- Connects one pole of four flash capacitors in parallel. A machine has two such conductors, plus and minus, so 300 are needed a year.
- Datum: middle of the row of terminals, on their end faces.
- Terminals: M6 threads at x = ±41 and ±123 mm, on posts 16 mm across that stand 6 mm above the cans.
- The other pole's row runs parallel, 32 mm away, at up to 363 V.
- Current: 45 A for 30 ms, once every 3.6 s.
- Cable lugs for M5 screws: three on the plus side, four on the minus side. They must come off without loosening a capacitor, and no screw may reach the cans behind.
- Each M6 screw also holds a discharge resistor's lug; the resistor's body lies 15 to 25 mm to the -x side of the screw.
- Enclosed, dry, at room temperature plus about 10 K.

A straight copper bar, 292 x 20 x 6 mm, joins the four posts. Both poles use the same piece, with four cable threads, although the plus side needs only three.

Copper is chosen for its low resistance, but current does not set the section. At a 6.6 mm screw hole 13.4 x 6 = 80 mm² remain, and 45 A gives 0.56 A/mm².

The thickness comes from the cable screws. 6 mm gives M5 7.5 turns of thread (6/0.8), and a 6 mm long screw ends inside the bar, clear of the can. The lugs thus have threads of their own and leave the capacitor screws alone.

Three threads lie midway between the posts, clear of the resistors. The fourth is 24 mm beyond the last post, on an extended end.

The width of 20 mm covers the 16 mm posts and leaves 32 - 20 = 12 mm of air to the other pole. The bar is laser cut from plate, then tapped.

CAD program (build123d, mm):

```python
"""Busbar. Here z = 0 is its outer face, 6 mm beyond the terminals' end faces, and z points away from the cans."""

from build123d import *

DOWN = (Align.CENTER, Align.CENTER, Align.MAX)
CUT = Mode.SUBTRACT
T2 = 2
CLEAR = {3: 3.4, 4: 4.5, 5: 5.5, 6: 6.6, 8: 9}
BANK_PITCH = 82
BUSBAR = (20, 6)


def grid(dx, dy, nx=2, ny=2):
    return [Pos((i - (nx - 1) / 2) * dx, (j - (ny - 1) / 2) * dy) for i in range(nx) for j in range(ny)]


def block(xs, ys, zs, mode=Mode.ADD):
    with Locations((sum(xs) / 2, sum(ys) / 2, sum(zs) / 2)):
        Box(abs(xs[1] - xs[0]), abs(ys[1] - ys[0]), abs(zs[1] - zs[0]), mode=mode)


def span(size, middle=0):
    return middle - size / 2, middle + size / 2


def holes(places, d, depth=T2):
    """Holes that enter at the places, against their z."""
    with Locations(*places):
        Cylinder(d / 2, depth, align=DOWN, mode=CUT)


BUSBAR_FIX = grid(BANK_PITCH, 0, 4, 1)
BUSBAR_LUGS = grid(BANK_PITCH, 0, 3, 1) + [Pos(1.5 * BANK_PITCH + 24, 0)]

with BuildPart() as bar:
    block((-1.5 * BANK_PITCH - 12, 1.5 * BANK_PITCH + 34), span(BUSBAR[0]), (-BUSBAR[1], 0))
    holes(BUSBAR_FIX, CLEAR[6], BUSBAR[1])
    holes(BUSBAR_LUGS, 5, BUSBAR[1])

result = bar.part
```
